This is the bearing on which a transporter's axle rocks to follow the floor. The axle hangs on two pins, with one bearing on each: 192 a year.

Take the face of the central block as datum. A steel pin of 79.84 mm diameter projects 81.7 mm from it. The rocking yoke is a plate 76.2 mm thick with a 95 mm bore, and its near face is 5.5 mm from the block. The block's face is 150 mm high and can serve as a side stop. The joint carries up to 111 kN downward and rocks ±4°, slowly but constantly while driving. Tyre forces also push the yoke along the pin towards the block. Grease arrives through the pin, halfway along it, from a 6 mm hole on each side, level with the pin's axis. Grit and water from the floor are normal.

A slow, small rocking motion under high load never builds an oil film, so I want a greased plain bearing rather than rollers. Phosphor bronze suits that. The bore is 80 mm and bears over about 77 mm of length: 111 kN / (80 x 77.2) = 18 MPa.

The outside is 95.06 mm, pressed into the yoke. Pressing takes up part of the 0.16 mm clearance on the pin, and the rest is room for grease. In a smooth bore, though, grease wouldn't reach the loaded side: the load shuts the gap under the pin, and 4° of rocking moves the surfaces only 2.8 mm. So the bore has a figure-eight grease groove, 5 mm wide and 1.5 mm deep, whose two loops meet at one of the pin's grease holes and stop 8 mm short of both ends. They pass under the pin about 15 mm to either side of the bush's middle. The bush must be pressed in with their meeting point level with the pin's axis; left or right doesn't matter. The groove takes about 840 mm² of the bearing area, so the pressure rises to 111 kN / 5340 mm² = 21 MPa, which the bronze still bears. The barrel is 74.2 mm long, 2 mm less than the yoke, so it can't stand proud at the far side. At the near side a flange of 120 x 5 mm fills the gap to the block except for 0.5 mm of end play. It takes the side push on bronze, so the two steel faces never rub. Turning from cast tube, with bore and seat in one chucking, keeps the wall even. Small bevels help the pressing and the pin's entry.

CAD program (FreeCAD, mm):

```python
"""Pivot bush. z = 0 is the yoke's near face; the flange points up to the block, whose face is at z = 5.5."""

import FreeCAD as App
import Part
from FreeCAD import Vector

TRUNNION_D = 80
BUSH_D = 95
BUSH_FLANGE = (120, 5)
PRESS = 0.06
YOKE_T = 76.2
GROOVE, GROOVE_TILT = (5, 1.5), 19  # width and depth; degrees


def half_section(points):
    """The section of a round piece from (diameter, z) points."""
    corners = [Vector(d / 2, 0, z) for d, z in points]
    return Part.Face(Part.makePolygon(corners + corners[:1]))


BUSH_L = YOKE_T - 2
BUSH_SECTION = [(TRUNNION_D, 1 - BUSH_L), (TRUNNION_D + 2, -BUSH_L), (BUSH_D - 1, -BUSH_L), (BUSH_D + PRESS, 2 - BUSH_L), (BUSH_D + PRESS, 0),
                (BUSH_FLANGE[0], 0), (BUSH_FLANGE[0], BUSH_FLANGE[1]), (TRUNNION_D + 2, BUSH_FLANGE[1]), (TRUNNION_D, BUSH_FLANGE[1] - 1)]
GROOVE_Z = (BUSH_FLANGE[1] - BUSH_L) / 2

# Two tilted rings meet on the +x side and form a figure eight. That side is pressed in level with the pin's axis, at a grease hole
rings = []
for side in (-1, 1):
    ring = Part.makeBox(2 * BUSH_D, BUSH_D, GROOVE[0], Vector(-BUSH_D, -BUSH_D / 2, -GROOVE[0] / 2))
    ring.rotate(Vector(0, 0, 0), Vector(0, 1, 0), side * GROOVE_TILT)
    ring.translate(Vector(TRUNNION_D / 2 + 2 * GROOVE[1], 0, GROOVE_Z))
    rings.append(ring)
grease_groove = rings[0].fuse(rings[1]).removeSplitter()
grease_groove = grease_groove.common(
    Part.makeCylinder(TRUNNION_D / 2 + GROOVE[1], BUSH_L, Vector(0, 0, GROOVE_Z - BUSH_L / 2)))

piece = half_section(BUSH_SECTION).revolve(Vector(0, 0, 0), Vector(0, 0, 1), 360)
piece = piece.cut(grease_groove).removeSplitter()

result = piece
Part.show(result)
```
